Two folding propeller blades turn on screws that stand in a drone's rotor hub; this part holds the upper ends of those screws. From the shaft's axis, the screws are at 40 mm on each side, with 8 mm shoulders and 13 mm heads that bear on top. Between them the hub offers a flat pillar, 48 mm long and 22 mm wide, with a tapped M4 hole in its middle and two open pockets, 14 × 7 mm, centred 14 mm from the axis. Disc springs 16 mm across press up from below round each screw. At 4,000 rpm each blade pulls outward with 2.2 kN, of which about 1 kN reaches this part. It must come off for blade changes, and 900 a year are needed.

The two blades pull in opposite directions, so the part is a tie between two holes, and a flat plate does that. I laser-cut it from 3 mm 6061-T6, then drill the two pivot holes to 8.05 mm in a jig so that they fit the shoulders closely.

Each hole bears 1,000 N / (8 × 3) = 42 MPa. Lobes 25 mm across surround the holes and cover the screw heads and disc springs. Between them the plate narrows to a 17 mm waist, with 10 mm radii at the changes of width.

Two 14 × 7 mm slots over the hub's pockets take out weight. They leave the weakest section, 10 × 3 mm, at 33 MPa. One M4 screw through the middle holds the plate down on the pillar. Tumbling rounds the cut edges before anodising.

The part in build123d (millimetres):

```python
"""Hub plate."""

import math
from build123d import *

CLEAR = {2.5: 2.7, 3: 3.4, 4: 4.5, 5: 5.5, 6: 6.6}
PIVOT_R = 40
PIVOT_D = 8
HUB_W = 22
HUB_PLATE_T = 3
HUB_SLOT = (14, 14, 7)
PLATE_WAIST, PLATE_LOBE = 17, 25


def polar(radius, angle):
    return radius * math.cos(math.radians(angle)), radius * math.sin(math.radians(angle))


def inside_corners(sketch):
    """The corners of a sketch at which a cutter's radius stays."""
    face = sketch.faces()[0]
    return [v for v in face.outer_wire().vertices()
            if sum(face.is_inside(Vector(v) + Vector(*polar(0.05, 5 + 15 * k))) for k in range(24)) > 13]


def hub_slots():
    with BuildSketch() as slots:
        with Locations((-HUB_SLOT[0], 0), (HUB_SLOT[0], 0)):
            SlotOverall(*HUB_SLOT[1:])
    return slots.sketch


with BuildPart() as plate:
    with BuildSketch() as plan_view:
        Rectangle(2 * PIVOT_R, PLATE_WAIST)
        Circle(HUB_W / 2)
        with Locations((-PIVOT_R, 0), (PIVOT_R, 0)):
            Circle(PLATE_LOBE / 2)
        fillet(inside_corners(plan_view.sketch_local), 10)
        add(hub_slots(), mode=Mode.SUBTRACT)
        Circle(CLEAR[4] / 2, mode=Mode.SUBTRACT)
        with Locations((-PIVOT_R, 0), (PIVOT_R, 0)):
            Circle(PIVOT_D / 2 + 0.025, mode=Mode.SUBTRACT)
    extrude(amount=HUB_PLATE_T)

result = plate.part
```
